Twelve of these go into every toy, 1.2 million a year, so keep it quick to fit. It joins the end of a thin steel strut to the rim of a light nylon cage.

Take the face of the rim's boss as zero, with the strut coming in square to it. The strut is 1.0 mm across and stops 1.0 mm short of that face. The boss is 3.7 mm across and has a 2.3 mm hole, 2.4 mm through, with a 0.3 mm funnel at its mouth; the far side is free. The strut must stay square to the rim. Its axis lies 1.9 mm inside the rim's outer edge, and nothing may stick out past that edge to the floor. In a 1 m fall onto one edge of the cage, a single strut may take most of the 26.5 N along its length.

At 1.2 million a year, a part with no screw pays best: a PA6 moulding, glued to the strut and snapped through the rim.

The socket has a 1.1 mm bore, 3.2 mm deep, which leaves 0.05 mm all round for glue. A 3.3 mm collar bears on the boss outside the funnel: 26.5 N over 1.9 mm² is 14 MPa. Its radius of 1.65 mm stays 0.25 mm inside the rim's edge.

The stem is 2.28 mm in a 2.3 mm hole, snug so that the strut stands square. It is split into two 0.6 mm legs with barbs 2.8 mm across, 2.5 mm from the collar, which leaves 0.1 mm of play behind the rim. To pass the hole each leg bends in by 0.25 mm. Its section is a segment of the round stem, with the outer face 0.35 mm from the neutral axis: 3 × 0.35 × 0.25/2.5² = 4.2% strain. Nylon that has taken up moisture bears about 6% once, but dry from the mould only about 4%, so the fittings must be conditioned before they are snapped in. The head is 1.4 mm long and tapers to find the funnel, and can be pinched from the far side to take the cage apart.

CAD program (CadQuery, mm):

```python
"""Rod fitting."""

import cadquery as cq

ROD_D = 1.0
RIM_T = 1.1
BOSS_H = 1.3
BOSS_HOLE = 2.3
BARB, BARB_LAND = 0.25, 0.25
LEAD_IN = 0.2
SLOT_FLARE = 0.05
PEG_CLEAR, PEG_PLAY = 0.02, 0.1     # across the stem, which is snug and keeps a strut square to the rim, and behind the barbs
SOCKET_D, SOCKET_L, COLLAR_D, COLLAR_L = 2.4, 3.3, 3.3, 0.9
PEG_LEG_T, PEG_HEAD_L, PEG_TAPER = 0.6, 1.4, 0.55
ROD_GRIP, GLUE_PLAY = 3.2, 0.1

stem_l = BOSS_H + RIM_T + PEG_PLAY
mouth, stem, hole = -COLLAR_L - SOCKET_L, (BOSS_HOLE - PEG_CLEAR) / 2, BOSS_HOLE / 2
slot, tip = stem - PEG_LEG_T, stem_l + PEG_HEAD_L

socket = (
    cq.Workplane("XY", origin=(0, 0, mouth))
    .circle(SOCKET_D / 2)
    .extrude(SOCKET_L)
    .faces("<Z").edges().fillet(LEAD_IN)
)
collar = (
    cq.Workplane("XY", origin=(0, 0, -COLLAR_L))
    .circle(COLLAR_D / 2)
    .extrude(COLLAR_L)
    .faces("<Z").edges().fillet(LEAD_IN)
)
peg = cq.Workplane("XY").circle(stem).extrude(stem_l)
barb = (
    cq.Workplane("XZ")
    .polyline([(0, stem_l), (hole, stem_l), (hole, stem_l + BARB_LAND), (hole - PEG_TAPER, tip), (0, tip)])
    .close()
    .revolve(360, (0, 0, 0), (0, 1, 0))
)
gap = (
    cq.Workplane("XZ")
    .polyline([(-slot, 0), (slot, 0), (slot + SLOT_FLARE, tip), (-slot - SLOT_FLARE, tip)])
    .close()
    .extrude(COLLAR_D, both=True)
)

pin = (
    collar
    .union(socket)
    .union(peg)
    .union(barb.translate((BARB, 0, 0)))
    .union(barb.translate((-BARB, 0, 0)))
    .cut(gap)
)

# A bore with a lead-in at its mouth.
result = (
    pin
    .faces("<Z").workplane(origin=(0, 0, mouth))
    .hole(ROD_D + GLUE_PLAY, ROD_GRIP)
    .faces("<Z").edges(cq.selectors.RadiusNthSelector(0)).chamfer(LEAD_IN)
)
```
